Each finger of a small robot hand hangs on one of these. Datum is the knuckle pivot; Z runs up the finger, Y towards the palm.

The pivot is a 6.8 mm long spacer, on which M2 step screws clamp your part from both ends. The first link's cheeks, 9.5 mm apart, turn outside, up to 75° towards the palm. The palm frame's flat face is at Y 6.4, with M2 threads at Z -8.4 and -13.4 for countersunk precision screws with 3 mm heads. Above Z -6.3 the frame is open between two prongs, 7.8 mm apart.

A nylon strip, 4 x 0.6 mm, slides up the palm side between your part and the spacer. It bends with the joint, needs the longest leverage that the space allows and must touch no sharp edge or screw head. A loose pin, 1 x 9 mm, crosses at Y 3.8, Z 0 to hold the strip off the spacer.

Worst load: a 15 N sideways knock 56 mm above the pivot. Yearly need: 2,400.

Two cheeks on a spacer and a flat seat behind make a channel. I fold it from 1.2 mm 5052 after laser cutting, with 6.8 mm inside to fit the spacer. The outside is then 9.2 mm and runs between the first link's cheeks.

The web lies directly on the palm frame, so its inner face is 5.2 mm from the pivot, as far out as the seat allows. The web's upper end is flared by 45° over a mandrel, and the strip bends over that round. The two screws are countersunk from inside with their heads 0.1 mm below the face, so the strip slides over them. The web's lower end has no room for a flare, as the palm frame lies behind it, and a square edge there would scrape the strip. I round that inner edge to 0.3 mm on the blank, before folding. The round runs on through both bends, because the flat is 4.4 mm wide and leaves the strip only 0.2 mm on each side. It stops 0.2 mm short of the lower countersink.

The pin turns in 1.2 mm holes, and each cheek has a round lug there to keep metal about it.

The side knock brings 15 x 56 = 840 N mm to the pivot. I estimate first yield, at the end of the bend, at 10 to 20 N, so this needs a test.

The part in CadQuery (millimetres):

```python
"""Knuckle bracket."""

import math
import cadquery as cq

THIN = 1.2
CORNER = 0.8
CLEAR = {2: 2.2, 3: 3.2}
SPACER_LENGTH = 6.8
NARROW = SPACER_LENGTH  # inside the inner link of a joint
FINGER_BACK = 2.7  # the open side of a finger's bracket, first link and middle link
DEEP_FRONT = 4  # the knuckle bracket is deeper, so that the strip's lever is longest at the knuckle
DEEP_IN = DEEP_FRONT + THIN
DEEP_OUT = DEEP_IN + THIN
FLARE, FLARE_END = 45, 1.25  # the ends of the webs are bent away from the strip, so that it runs on their rounds
KNUCKLE_WEB = (-15.5, -6.3)
WEB_ROUND = 0.3  # on the inner edge of the web's lower end, where the strip slides in and a flare has no room
KNUCKLE_SLOPE, KNUCKLE_NOSE = -6, 1
KNUCKLE_SCREWS = (-8.4, -13.4)
SUNK_HEAD, SUNK_BELOW = 3, 0.1  # countersunk heads lie below the face, clear of the strip
COUNTERSINK = SUNK_HEAD + 2 * SUNK_BELOW
KEEPER_HOLE = 1.2
KEEPER_LUG = 3.6
KNUCKLE_KEEPER = (3.8, 0)


def flare(face, z, half, angle):
    """The flare at the upper end z of a web whose strip side lies at y = face."""

    def on_bend(radius, turn):
        turn = math.radians(turn)
        return face + 2 * THIN - radius * math.cos(turn), z + radius * math.sin(turn)

    return (
        cq.Workplane("YZ")
        .moveTo(face, z)
        .threePointArc(on_bend(2 * THIN, angle / 2), on_bend(2 * THIN, angle))
        .polarLine(FLARE_END, 90 - angle)
        .polarLine(THIN, -angle)
        .lineTo(*on_bend(THIN, angle))
        .threePointArc(on_bend(THIN, angle / 2), on_bend(THIN, 0))
        .close()
        .extrude(half, both=True)
    )


def ear(length):
    """A cheek that is round at its pivot and sloped to a nose at its far end."""
    crown = ((DEEP_FRONT - FINGER_BACK) / 2, (DEEP_FRONT + FINGER_BACK) / 2)
    nose_corners = cq.selectors.BoxSelector(
        (NARROW / 2, -FINGER_BACK - 1, length - 1),
        (NARROW / 2 + THIN, KNUCKLE_NOSE + 1, KNUCKLE_SLOPE + 1),
    )
    lug_corners = cq.selectors.BoxSelector(
        (NARROW / 2, DEEP_FRONT - 1, -KEEPER_LUG / 2),
        (NARROW / 2 + THIN, DEEP_FRONT + 0.5, KEEPER_LUG / 2),
    )
    return (
        cq.Workplane("YZ", origin=(NARROW / 2, 0, 0))
        .moveTo(-FINGER_BACK, 0)
        .lineTo(-FINGER_BACK, KNUCKLE_SLOPE)
        .lineTo(KNUCKLE_NOSE, length)
        .lineTo(DEEP_FRONT, length)
        .lineTo(DEEP_FRONT, 0)
        .threePointArc(crown, (-FINGER_BACK, 0))
        .close()
        .extrude(THIN)
        .edges("|X")
        .edges(nose_corners)
        .fillet(CORNER)
        .moveTo(*KNUCKLE_KEEPER)
        .circle(KEEPER_LUG / 2)
        .extrude(THIN)
        .edges("|X")
        .edges(lug_corners)
        .fillet(CORNER)
    )


low, high = KNUCKLE_WEB
half = NARROW / 2 - THIN
outer, inner = 2 * THIN, THIN  # radii of the bends
outer_mid, inner_mid = outer * math.sqrt(0.5), inner * math.sqrt(0.5)

# the web and its two bends
web = (
    cq.Workplane("XY", origin=(0, 0, low))
    .moveTo(-half - outer, DEEP_FRONT)
    .threePointArc((-half - outer_mid, DEEP_FRONT + outer_mid), (-half, DEEP_OUT))
    .lineTo(half, DEEP_OUT)
    .threePointArc((half + outer_mid, DEEP_FRONT + outer_mid), (half + outer, DEEP_FRONT))
    .lineTo(half + inner, DEEP_FRONT)
    .threePointArc((half + inner_mid, DEEP_FRONT + inner_mid), (half, DEEP_IN))
    .lineTo(-half, DEEP_IN)
    .threePointArc((-half - inner_mid, DEEP_FRONT + inner_mid), (-half - inner, DEEP_FRONT))
    .close()
    .extrude(high - low)
)
# it follows the lower inner edge through both bends, and ends where the cheeks begin
web = web.edges(cq.selectors.NearestToPointSelector((0, DEEP_IN, low))).fillet(WEB_ROUND)

side = ear(low)
cross_holes = (
    cq.Workplane("YZ")
    .circle(CLEAR[2] / 2)
    .moveTo(*KNUCKLE_KEEPER)
    .circle(KEEPER_HOLE / 2)
    .extrude(NARROW, both=True)
)
bracket = (
    web.union(flare(DEEP_IN, high, half, FLARE))
    .union(side)
    .union(side.mirror("YZ"))
    .cut(cross_holes)
    .copyWorkplane(cq.Workplane("XZ", origin=(0, DEEP_IN, 0)))
    .pushPoints([(0, z) for z in KNUCKLE_SCREWS])
    .cskHole(CLEAR[2], COUNTERSINK, 90)
)

result = bracket
```
